Two small ball bearings share one straight bore in a camera's head, and something must keep their outer rings apart.
- Bore: 21 mm diameter.
- Bearings: 6801, 12 x 21 x 5. The facing sides of their outer rings are 6.5 mm apart.
- Only the outer rings may be touched. Their flat faces run from 18.2 to 20.4 mm diameter; inside that are the shields and the inner rings, which stand still on their shaft while the outer rings turn with the head.
- A spring on the inner rings squeezes the stack with 35 N, and a brake that pushes on the head adds 12 N.
- A snap ring closes the bore behind the second bearing, so the stack must not grow in length.
- The part is dropped in by hand between the two bearings.
- Room temperature, no lubricant to hold.
- 3,000 pieces a year.

The length is what counts: 6.5 mm between two parallel faces. If they aren't parallel, the bearings sit askew; if the ring is long, the snap ring won't enter its groove. Turning from aluminium tube and facing both ends gives that cheaply, with little to cut away.

The outside is 20.94 mm, 0.03 mm clear of the bore all round, so the ring drops in and still lies centred. A 1.3 mm wall puts the inside at 18.34 mm, just outside the shields. Chamfers of 0.3 mm on the outer edges keep burrs off the bore and bring the contact face to 20.34 mm, within the rings' flat.

That face has about 61 mm². Spring and brake together press on it with 47 N, or 0.8 MPa, so aluminium is ample and steel would only add weight.

The part in OpenSCAD (millimetres):

```openscad
// Tilt spacer.

$fn = 96;

BEARING_W = 5;
TILT_BEARING = [12, 14.9, 21];  // 6801: bore, inner ring's shoulder, outside
TILT_BEARING_Y = [28, 39.5];

length = TILT_BEARING_Y[1] - TILT_BEARING_Y[0] - BEARING_W;
out = TILT_BEARING[2] / 2 - 0.03;

rotate_extrude()
    polygon([
        [out - 1.3, 0],
        [out - 0.3, 0],
        [out, 0.3],
        [out, length - 0.3],
        [out - 0.3, length],
        [out - 1.3, length]
    ]);
```
